- This hollow shaft passes torque from a large wheel to the three spur gears of a robot's reducer. Heights z are from the reducer's output face.
- Spur gears: module 2.5, 20°, 48 teeth, at z 143 to 163, on axes 138.75 mm from the centre.
- Wheel: 113 teeth of module 2.5, at z 183 to 208, with a bore of 130 and a keyway 6 wide and 2.8 deep.
- Ball bearings 120 x 150 x 16 at z 124 to 140 and z 212 to 228.
- A cable tube of 100 outside stands still in the middle.
- Peak torque about 260 N m, at up to 820 rpm, in gear oil.
- Teeth can't be ground or honed in the maker's own shop.
- Needed: 1,000 a year.

The centre distance sets the teeth: 2 x 138.75 / 2.5 − 48 = 63. Their tip circle is 162.5, and the wheel begins only 20 mm above them. A hob couldn't run out if both were one piece, so this part carries the small gear and a seat for the wheel.

It is turned from tempered 42CrMo4 tube and hobbed. The teeth are induction hardened and honed outside; journals and seat are ground. Next to the teeth the neck is 150, just under their root circle of 151.25, which frees the hob.

The bore of 102 clears the cable tube by 1 mm all round and leaves 9 mm of wall under the journals. The wheel's seat is 130.07, for a shrink fit, with a pocket for a key of 6 x 6 x 14. Should the fit slip, the key takes 260 / 0.065 = 4 kN on 20 mm², or 200 MPa. Shoulders of 126 locate the bearings' inner rings.

The model, in CadQuery:

```python
"""A1 centre gear."""

import math
import cadquery as cq

JOURNAL_FIT = 0.02
length, bore = 140, 100  # of the reducer
module, sun, face = 2.5, 63, 20
GEAR_GAP = 3
A1_WHEEL_Z = (183, 208)  # from the reducer's output face
A1_BEARING = (120, 150, 16)
BACKLASH = 0.025
WHEEL_FIT, WHEEL_KEY, KEY_DEPTHS = 0.07, (6, 6, 14), (3.5, 2.8)  # a wheel is shrunk on its centre gear, over a key DIN 6885 A


def polar(r, angle):
    return r * math.cos(math.radians(angle)), r * math.sin(math.radians(angle))


def stepped(start, *steps, edge=0.5, inside=False):
    """A turned wall as (radius, z) from steps of (diameter, end), chamfered at both ends."""
    wall, z = [], start
    for d, end in steps:
        wall += [(d / 2, z), (d / 2, end)]
        z = end
    (r0, z0), (r1, z1), lead = wall[0], wall[-1], edge if inside else -edge
    return [(r0 + lead, z0), (r0, z0 + edge), *wall[1:-1], (r1, z1 - edge), (r1 + lead, z1)]


def gear_outline(module, teeth, z):
    """Involute teeth of 20 degrees, one of them on +X."""
    pitch = module * teeth / 2
    base, root, tip = pitch * math.cos(math.radians(20)), pitch - 1.25 * module, pitch + module

    def involute(r):
        return math.tan(math.acos(base / r)) - math.acos(base / r)

    def at(r, side, k):
        half = module * (math.pi / 2 - BACKLASH) / (2 * pitch) + involute(pitch) - involute(r)
        return polar(r, 360 * k / teeth + side * math.degrees(half))

    middle = (root + tip) / 2
    outline = cq.Workplane("XY", origin=(0, 0, z)).moveTo(*at(root, -1, 0))
    for k in range(teeth):
        if k:
            outline = outline.lineTo(*at(root, -1, k))
        outline = (
            outline.threePointArc(at(middle, -1, k), at(tip, -1, k))
            .lineTo(*at(tip, 1, k))
            .threePointArc(at(middle, 1, k), at(root, 1, k))
        )
    return outline.close()


journal, _, width = A1_BEARING
w0, w1 = A1_WHEEL_Z
s0, s1 = length + GEAR_GAP - 1, length + GEAR_GAP + face
gear_neck = math.floor(module * (sun - 3))
wheel_seat = journal + 10
start, end = length - width, w1 + 4 + width

# the body runs just below the tooth roots
outer = stepped(start, (journal + JOURNAL_FIT, length), (journal + 6, s0), (gear_neck + 0.2, s1), (gear_neck, w0),
                (wheel_seat + WHEEL_FIT, w1 + 2), (journal + 6, w1 + 4), (journal + JOURNAL_FIT, end))
inner = stepped(start, (bore + 2, end), inside=True)
gear = cq.Workplane("XZ").polyline(outer + inner[::-1]).close().revolve(360, (0, 0, 0), (0, 1, 0))

teeth = gear_outline(module, sun, s0).circle((bore + 2) / 2).extrude(s1 - s0)

# The floor of the key's pocket, with x along the gear's axis.
key_seat = cq.Plane(origin=(wheel_seat / 2 - KEY_DEPTHS[0], 0, (w0 + w1) / 2 + 0.5), xDir=(0, 0, 1), normal=(1, 0, 0))
key = cq.Workplane(key_seat).slot2D(WHEEL_KEY[2], WHEEL_KEY[0]).extrude(WHEEL_KEY[1])

result = gear.union(teeth).cut(key)
```
